Crews haul a 48 kg survey boat, 55 kg with its instrument, up the bank by a strap handle on its bow, which with a jerk can put 650 N on a 3 mm plastic face. From the middle of the joint, the strap's four M5 screws lie at 44 mm to either side and 9.6 mm above and below, in blind nuts fitted from behind with 9 mm collars, 10 mm long, and 14 mm heads. Design what backs the skin there, for 100 boats a year and a wet, salty life.

Four screws share 650 N, about 160 N each, but the strap seldom pulls evenly. One plate across both strap ends lets the whole face share a pull on one side; two small ones would each bend their own patch of skin.

Laser-cut 5052 aluminium, 8 mm thick, anodised, needs no tooling. It measures 106 x 35 mm, giving 650 N / 3,400 mm² = 0.2 MPa on the bond. That outline keeps more than 3 mm of metal outside every hole and holds all four nut heads. The holes are 9.2 mm, so each collar locates the plate and epoxy fills the 0.1 mm round it, keeping the two metals apart. At 8 mm thickness the collar passes right through and reaches 2 mm into the skin.

The model, in FreeCAD:

```python
"""Bow plate."""

import math
import FreeCAD as App
import Part
from FreeCAD import Vector

SIDES = (-1, 1)  # starboard, port
BOW_RAKE = -0.36  # the bow face's shift in x per mm of height
NUT_PLAY = 0.2
PLATE_THICK = 8
BOW_STRAP_Y = 44
BOW_SCREW_ZS = (252, 270)
PLATE_NUT_COLLAR_D = 9  # its collar locates the backing plate in the skin's hole


def nut_seats(spots):
    """Holes through a backing plate for its nuts."""
    radius = (PLATE_NUT_COLLAR_D + NUT_PLAY) / 2
    return [Part.makeCylinder(radius, PLATE_THICK + 4, Vector(x, y, -2)) for x, y in spots]


# the screws' heights are measured upright, the plate lies along the raked bow face
BOW_SCREW_SPAN = (BOW_SCREW_ZS[1] - BOW_SCREW_ZS[0]) * math.hypot(1, BOW_RAKE)
BOW_NUTS = [(side * BOW_STRAP_Y, end * BOW_SCREW_SPAN / 2) for side in SIDES for end in SIDES]
long = 2 * BOW_STRAP_Y + 18
wide = 35

plate = Part.makeBox(long, wide, PLATE_THICK, Vector(-long / 2, -wide / 2, 0))
corners = [e for e in plate.Edges if e.BoundBox.ZLength > PLATE_THICK / 2]
plate = plate.makeFillet(6, corners)
plate = plate.cut(nut_seats(BOW_NUTS))

result = plate
Part.show(result)
```
